In a 200 V servo motor each stator tooth is wound alone. This part insulates the wire from the steel where it turns round the end of the tooth. One design serves both ends: 2.4 million a year.

Radii are from the motor's axis, heights from the stack's end face.
- The tooth is 4.2 mm wide, from radius 16.9 to 25. A 1.2 mm hole runs through the stack on its centre line at radius 25.8.
- Film 0.2 mm thick lines both flanks between those radii and stands 1.5 mm out of the stack.
- The coil has 62 turns of 0.59 mm wire in six nested layers, 3.15 mm deep. Only three layers reach the inner end.
- At the tooth's rear end two pins, 0.5 mm square and 5 mm long, stand at radius 25.8, 2.2 mm either side of centre, tips at 7 mm. Each takes two wraps of wire below a board at 5.5 mm.
- Stay between radii 16 and 27.5.
- It works at up to 130 °C.

The wire needs a rounded seat and a wall at each end of the winding. I mould both in one piece in flame-retardant PBT-GF30, which holds the pins firmly when hot.

The saddle is as wide as the tooth, so the film runs straight up its sides. It is 2 mm high with 0.5 mm rounded edges, so the film ends where the rounding starts.

The cheeks begin at radii 16.9 and 25, just outside the film. The inner one stands 1.6 mm over the saddle, the height of three nested layers. The outer one stands 3.5 mm over it for all six, and carries the board at 5.5 mm.

Notches 2.2 mm wide and 1.5 mm deep clear the wrapped pins, which measure about 1.9 mm across and 1.2 mm high. Only the pins' corners bite in the 0.65 mm holes.

A 1.25 mm peg presses into the 1.2 mm stack hole. The mould parts on the flat seat, and the gate's mark on the peg's tip lies free in the hole.

CAD program (FreeCAD, mm):

```python
"""Tooth insulator. It stands on either end of a tooth along +x: a saddle between two cheeks, a peg, and seats for two terminal posts."""

import math

import FreeCAD as App
import Part
from FreeCAD import Vector

TOOTH_W = 4.2
TOOTH_TIP = 16.9  # from the axis to the back of the tooth's shoe
TOOTH_ROOT = 25
PEG = (25.8, 1.25, 2)  # an insulator's peg, pressed in behind the tooth where the flux parts: radius, size, depth
SADDLE_H = 2
SADDLE_R = 0.5
INNER_CHEEK = (0.8, 7, 3.6)  # thick, wide, high
OUTER_CHEEK = (1.6, 11.6, 5.5)
POST_SEAT = 0.65  # only the corners bite
POST_NOTCH = (2.2, 1.5)  # in the outer cheek, round each post: wide, deep
POST_DEPTH = 2
POST_FLOOR = OUTER_CHEEK[2] - POST_NOTCH[1]
POSTS = [(TOOTH_ROOT + OUTER_CHEEK[0] / 2, side * 2.2) for side in (1, -1)]


def cheeks():
    walls = []
    for middle, (thick, wide, high) in ((TOOTH_TIP - INNER_CHEEK[0] / 2, INNER_CHEEK), (TOOTH_ROOT + OUTER_CHEEK[0] / 2, OUTER_CHEEK)):
        inset = high * math.tan(math.radians(0.6))
        x, y = thick / 2, wide / 2
        # a wedge narrows along y, so it is stood up along z
        wall = Part.makeWedge(
            middle - x, 0, -y, -y + inset, middle - x + inset,
            middle + x, high, y, y - inset, middle + x - inset,
        )
        walls.append(wall.rotated(Vector(0, 0, 0), Vector(1, 0, 0), 90))
    return walls


saddle = Part.makeBox(
    TOOTH_ROOT - TOOTH_TIP + INNER_CHEEK[0], TOOTH_W, SADDLE_H,
    Vector(TOOTH_TIP - INNER_CHEEK[0] / 2, -TOOTH_W / 2, 0),
)
top_edges = [e for e in saddle.Edges if e.CenterOfMass.z > SADDLE_H - 0.01 and e.BoundBox.YLength < 0.01]
saddle = saddle.makeFillet(SADDLE_R, top_edges)
insulator = saddle.multiFuse(cheeks()).removeSplitter()

for x, y in POSTS:
    notch = Part.makeBox(
        2 * OUTER_CHEEK[0], POST_NOTCH[0], POST_NOTCH[1],
        Vector(x - OUTER_CHEEK[0], y - POST_NOTCH[0] / 2, POST_FLOOR),
    )
    seat = Part.makeCylinder(POST_SEAT / 2, POST_DEPTH, Vector(x, y, POST_FLOOR - POST_DEPTH))
    insulator = insulator.cut(notch).cut(seat)

peg = Part.makeCylinder(PEG[1] / 2, PEG[2], Vector(PEG[0], 0, -PEG[2]))
peg = peg.makeChamfer(0.3, [e for e in peg.Edges if e.CenterOfMass.z < -PEG[2] + 0.01])

result = insulator.fuse(peg).removeSplitter()
Part.show(result)
```
